The moving copper stem of a vacuum interrupter slides through a thin metal bellows, which soon cracks if it is twisted. A guide at the interrupter's lower end must keep the stem central and stop it from turning.

- Stem: 36 mm across, 20 mm of stroke at about 1.5 m/s. Its keyway is 6 mm wide and 2.5 mm deep.
- Seat: a round recess, 60 mm across and 6 mm deep, in the plate under the interrupter. The interrupter's end cap closes it from above.
- The cap's opening is 42 mm across. Above it, the bellows is 44 mm across inside and leaves 70 mm of height.
- A 3 mm pin stands in the recess, 27.5 mm from the axis and a quarter turn from the keyway.
- The stem carries 2000 A and runs warm; none of that current may pass through the sliding faces.
- No lubrication for life.
- 450 a year.

Dry sliding on a warm conductor points to PTFE: it needs no grease, stands the heat and insulates, so no current strays through the sliding faces.

The bore is 36.2 mm, which gives the stem 0.2 mm of play, and it is 41 mm long, a little more than the stem's diameter, to limit tilting. Most of that length is a thin sleeve, 41.4 mm across, that reaches 35 mm up through the cap into the bellows, where there is room to spare.

A flange, 59.8 mm across and 6 mm thick, fills the recess and is held down by the cap without screws. A 3.2 mm notch in its rim fits over the pin. A quarter turn away, a key 5.8 mm wide projects into the stem's keyway. Together they let the stem turn by only about half a degree either way.

The guide is turned from rod. The key can't be turned, so the flange's bore is milled round it, with a 3 mm relief at each side of its root.

The part in CadQuery (millimetres):

```python
"""Stem guide."""

import cadquery as cq

HANDS = (1, -1)
STEM_D = 36
KEY_PIN_Y = 27.5

# Flanged sleeve
result = (
    cq.Workplane("XY", origin=(0, 0, -6))
    .circle(29.9)
    .extrude(6)
    .union(cq.Workplane("XY", origin=(0, 0, -6)).circle(20.7).extrude(41))
    .cut(cq.Workplane("XY", origin=(0, 0, -6)).circle(STEM_D / 2 + 0.1).extrude(41))
)

# Key in the bore, with a relief slot on each side
key = cq.Workplane("XY", origin=(STEM_D / 2 - 2.3, 0, -6)).box(3.3, 5.8, 6, centered=(False, True, False))
reliefs = (
    cq.Workplane("XY", origin=(0, 0, -6))
    .pushPoints([(STEM_D / 2 - 1, hand * 4.4) for hand in HANDS])
    .slot2D(2 + 3, 3)
    .extrude(7)
)

# Pin slot, open at the flange's rim
pin_slot = (
    cq.Workplane("XY", origin=(0, 0, -6))
    .center(0, KEY_PIN_Y + 3)
    .slot2D(6 + 3.2, 3.2, 90)
    .extrude(6)
)

result = result.union(key).cut(reliefs).cut(pin_slot)
```
